On a heavy assembly vehicle, a hollow plinth under each lifting column interrupts the side frame. The wheels push up beyond both ends of the plinth while the column presses down on it, so the lower flanges of the side beams try to pull apart. This part carries that pull through the plinth.

Datum: the middle of the plinth's length, at the underside of the beam flanges (z = 0).
- The plinth's end walls have their inner faces at x = ±492.3 mm and are 12.7 mm thick.
- Against each wall's outer face ends a beam whose lower flange is 101.6 mm wide and 9.5 mm thick. Both beams lie on one line.
- Pull: up to 70 kN along x.
- Nothing may hang below z = 0; the space is free up to z = 60 mm.
- Dry hall; 20 a year.

The pull has to cross the plinth in line with the flanges, or it will bend the end walls. A straight flat plate does that.

I make it 984.6 mm long, to fill the gap between the walls, and 101.6 mm wide, to match the flanges. Its underside lies level with theirs.

At 19.05 mm it is twice as thick as a flange. The stress is 70 000 / (101.6 × 19.05) = 36 MPa, and it stretches half as much as a strip of flange thickness would. The thick edge also leaves room for a strong weld to each wall.

S355 matches the load-bearing frame and welds readily. The outline is a plain rectangle, laser-cut, with no holes to weaken it, and is painted with the finished frame.

CAD program (CadQuery, mm):

```python
"""Plinth tie."""

import cadquery as cq

T13 = 12.7
T19 = 19.05
BEAM = (101.6, 355.6, 9.525, 15)
PLINTH_X = 505

result = cq.Workplane("XY").rect(2 * (PLINTH_X - T13), BEAM[0]).extrude(T19)
```
